Under the body of a small quadcopter hangs a tunnel for its 52 g battery, which a hand slides in from the tail. With heights from the ground, y from midway between the rotors and the nose negative, the body's floor is at 32.5, with pilots for 1.4 mm screws at (±22.6, −27) and (±22.3, 43) and 1.6 mm locating holes at (22.6, −30.4) and (−22.3, 46.4). The battery is 37 mm wide, fills heights 17 to 32.2 and y −20 to 64, and has its lower long edges cut off by 2.6 mm. Its latch barb, 12 mm wide and 1.1 deep, ends at y = 57.2. The tunnel also holds the fixed half of an XT30 connector (10.2 × 5.2 × 10 mm, mouth at x = 6, y = −20.3, height 24.6) and a downward camera, 8 × 8 mm with a 6 mm lens, at (−7.5, −29). Over the connector, a foot of the body (x 2 to 10, y −27.3 to −21.8) reaches down to height 27.3. A tilting camera sweeps back to y = −38.7. Two body screws at (±12, 55.5) are driven from below, through this part. Dry outdoor use; 100,000 a year.

It carries little more than the battery's weight, so I mould it in ABS with 0.9 mm walls and save grams. The lower edges are cut off like the battery's, and a pack turned over won't enter.

The connector lies in a cradle with a rib in its lower finger grip, which takes the push and pull of plugging. The rib enters the grip by only 0.35 mm; the body's foot, 0.1 mm above the connector, keeps it from riding up. The cradle's sides also stop the battery, so the connector isn't the end stop.

A window in the floor catches the latch barb with 0.25 mm of play. The side walls are cut back at the tail and leave the battery's end bare for two fingers. Sixteen slots in the floor let air to the battery, which dry weather allows.

Screws go through flanges 1.4 mm thick outside the tunnel, clear of the battery. Two 4.5 mm holes let a driver reach the body screws, and a square rim, with 0.15 mm of play each side, places the downward camera over its lens hole; a dab of silicone holds it there.

The model, in build123d:

```python
"""Belly."""

import math
from functools import cache
from build123d import *

WALL = 1.0
THIN = 0.9
DRAFT = 1.5
CLEAR = 1.6
COUNTERBORE = 3
LEAD_IN, PEG = 0.3, 1.4  # a locating peg goes into a hole of CLEAR
FLOOR = 32.5
SHELL_SCREWS = [(23.3, -17), (12, 55.5)]
BELLY_SCREWS, BELLY_PEGS = [(22.6, -27), (22.3, 43)], [(22.6, -30.4), (-22.3, 46.4)]
LENS = 6
BELLY_HALF, BELLY_FRONT, BELLY_END, BELLY_BOTTOM = 20, -38, 60, 15.9
PACK_FRONT = -20
PACK_SEAM = 24.6
PACK_KEY = 2.6
LATCH_Y = 57.2
LATCH_BARB_HALF = 6
LATCH_PLAY = 0.25
PLUG_X = 6
PLUG_WIDTH = 10.2
PLUG_HEIGHT = 5.2
PLUG_LENGTH = 10
PLUG_GRIP = 1.3
PLUG_GRIP_DEPTH = 0.4
PLUG_FACE = PACK_FRONT - 0.3  # the socket's shoulder stands proud of the pack, so that all of its nose goes in
PLUG_GRIP_Y = -8
FLOW_AT = (-7.5, -29)


def lean(height, draft=DRAFT):
    return abs(height) * math.tan(math.radians(draft))


def both(half):
    """A whole outline from its right half."""
    return half + [(-x, y) for x, y in reversed(half) if x]


def mirrored(points):
    return [(side * x, *rest) for x, *rest in points for side in (1, -1)]


def inset(points, depth):
    """An outline moved inward."""
    sense = math.copysign(1, sum(a[0] * b[1] - b[0] * a[1] for a, b in zip(points, points[1:] + points[:1])))
    moved = []
    for before, here, after in zip(points[-1:] + points, points, points[1:] + points[:1]):
        a, b = ((Vector(q) - Vector(p)).normalized() for p, q in ((before, here), (here, after)))
        step = sense * depth / (1 + a.dot(b))
        moved.append((here[0] - (a.Y + b.Y) * step, here[1] + (a.X + b.X) * step))
    return moved


def rect(x0, y0, x1, y1):
    return [(x0, y0), (x1, y0), (x1, y1), (x0, y1)]


def stack(*levels):
    """A solid with flat facets through (outline, height) levels."""
    return Solid.make_loft([Wire.make_polygon([(x, y, z) for x, y in points]) for points, z in levels], ruled=True)


def prism(points, root, tip, draft=DRAFT):
    """An outline at height root, drawn to height tip with draft."""
    return stack((points, root), (inset(points, lean(tip - root, draft)), tip))


def block(x0, y0, x1, y1, root, tip, draft=0.75):
    return prism(rect(x0, y0, x1, y1), root, tip, draft)


def post(x, y, diameter, root, tip, draft=0.75):
    """A boss or core pin that has its diameter at the tip and grows toward the root."""
    plane = Plane((x, y, root), z_dir=(0, 0, tip - root))
    if not draft:
        return Solid.make_cylinder(diameter / 2, abs(tip - root), plane)
    return Solid.make_cone(diameter / 2 + lean(tip - root, draft), diameter / 2, abs(tip - root), plane)


def peg(x, y, diameter, root, tip):
    """A post with a chamfered tip."""
    solid = post(x, y, diameter, root, tip, 0.6)
    return solid.chamfer(LEAD_IN, None, [solid.edges().sort_by(Axis.Z)[-1 if tip > root else 0]])


def across(profile, half=80):
    """A side profile (y, z), drawn out to both sides."""
    return Solid.extrude(Face(Wire.make_polygon([(-half, y, z) for y, z in profile])), (2 * half, 0, 0))


@cache
def belly_skin(depth):
    """Open at the tail, where the battery slides in; its lower long edges are cut off like the battery's."""
    start, knee, bottom = FLOOR + depth, BELLY_BOTTOM + PACK_KEY + 0.7 + 0.4 * depth, BELLY_BOTTOM + depth
    plan = inset(both([(0, BELLY_FRONT), (BELLY_HALF - 4, BELLY_FRONT), (BELLY_HALF, BELLY_FRONT + 5), (BELLY_HALF, BELLY_END + 9)]), depth - lean(depth))
    floor = [(x - math.copysign(knee - bottom, x) * (abs(x) > 1), y) for x, y in inset(plan, lean(start - bottom))]
    return stack((plan, start), (inset(plan, lean(start - knee)), knee), (floor, bottom))


def belly_end():
    """The sides are cut back, so that two fingers grip the battery."""
    return across([(BELLY_END - 7, FLOOR + 3), (BELLY_END, BELLY_BOTTOM + THIN), (BELLY_END, BELLY_BOTTOM - 3), (90, BELLY_BOTTOM - 3), (90, FLOOR + 3)])


def grip_rib(y, root, face, way):
    """A rib that stands in the finger grip of the battery's plug or socket; way: from the root toward it."""
    return block(PLUG_X - 4, y - PLUG_GRIP / 2, PLUG_X + 4, y + PLUG_GRIP / 2, root, face + way * (PLUG_GRIP_DEPTH - 0.05), 0.6)


floor, plug_under = BELLY_BOTTOM + THIN, PACK_SEAM - PLUG_HEIGHT / 2
half, back = PLUG_WIDTH / 2 + 0.1, PLUG_FACE - PLUG_LENGTH - 0.1
with BuildPart() as belly:
    add(belly_skin(0))
    with BuildSketch(Plane.XY.offset(FLOOR)):
        with Locations(*((x - math.copysign(2, x), y) for x, y in mirrored(BELLY_SCREWS) + BELLY_PEGS)):
            SlotOverall(8, 4)
    extrude(amount=-1.4)
    add([peg(x, y, PEG, FLOOR - 0.5, FLOOR + WALL) for x, y in BELLY_PEGS])
    add([belly_skin(THIN), belly_end()], mode=Mode.SUBTRACT)
    # cradle of the battery plug; its two sides stop the battery
    add(block(PLUG_X - half - WALL - 0.1, back - WALL - 0.1, PLUG_X + half + WALL + 0.1, PACK_FRONT + 0.05, floor - 0.5, PACK_SEAM + 1.5, 0.6))
    add([prism(inset(rect(PLUG_X - half, back, PLUG_X + half, PACK_FRONT + 1), -0.08), FLOOR - 2, plug_under, 0.6),
         block(PLUG_X - half + 0.8, back - 2, PLUG_X + half - 0.8, PLUG_FACE, FLOOR - 2, plug_under, 0.6),
         block(PLUG_X - half + 0.1, PLUG_FACE + PLUG_GRIP_Y, PLUG_X + half - 0.1, PLUG_FACE - 1, FLOOR - 2, floor, 0.6),
         block(PLUG_X - half + 0.1, back, PLUG_X + half - 0.1, PLUG_FACE + PLUG_GRIP_Y - 0.3, FLOOR - 2, floor, 0.6)], mode=Mode.SUBTRACT)
    grip = PLUG_FACE + PLUG_GRIP_Y
    add(grip_rib(grip, floor - 0.5, plug_under, 1) + block(PLUG_X - half - 0.5, grip - PLUG_GRIP / 2, PLUG_X + half + 0.5, grip + PLUG_GRIP / 2, floor - 0.5, plug_under, 0.6))
    # pocket and window of the downward camera
    x, y = FLOW_AT
    add(block(x - 5.2, y - 5.2, x + 5.2, y + 5.2, floor - 0.5, floor + 2) - block(x - 4.15, y - 4.15, x + 4.15, y + 4.15, floor + 2.5, floor - 1))
    add(post(x, y, LENS + 0.2, BELLY_BOTTOM - 1, floor + 0.1, 0), mode=Mode.SUBTRACT)
    # the latch's window, cooling slots, screw holes and the driver's way to the rear shell screws
    add([block(-LATCH_BARB_HALF - 0.5, LATCH_Y - 3.6, LATCH_BARB_HALF + 0.5, LATCH_Y + LATCH_PLAY, BELLY_BOTTOM - 1, floor + 0.1, 0),
         *(block(x0, y, x1, y + 6, floor + 0.1, BELLY_BOTTOM - 1) for y in range(-16, 48, 8) for x0, x1 in ((-14, -1), (1, 14)))], mode=Mode.SUBTRACT)
    add([post(x, y, CLEAR, FLOOR + 1, FLOOR - 2, 0) for x, y in mirrored(BELLY_SCREWS)], mode=Mode.SUBTRACT)
    add([post(x, y, COUNTERBORE + 1.5, floor + 0.1, BELLY_BOTTOM - 1, 0) for x, y in mirrored(SHELL_SCREWS[1:])], mode=Mode.SUBTRACT)

result = belly.part
```
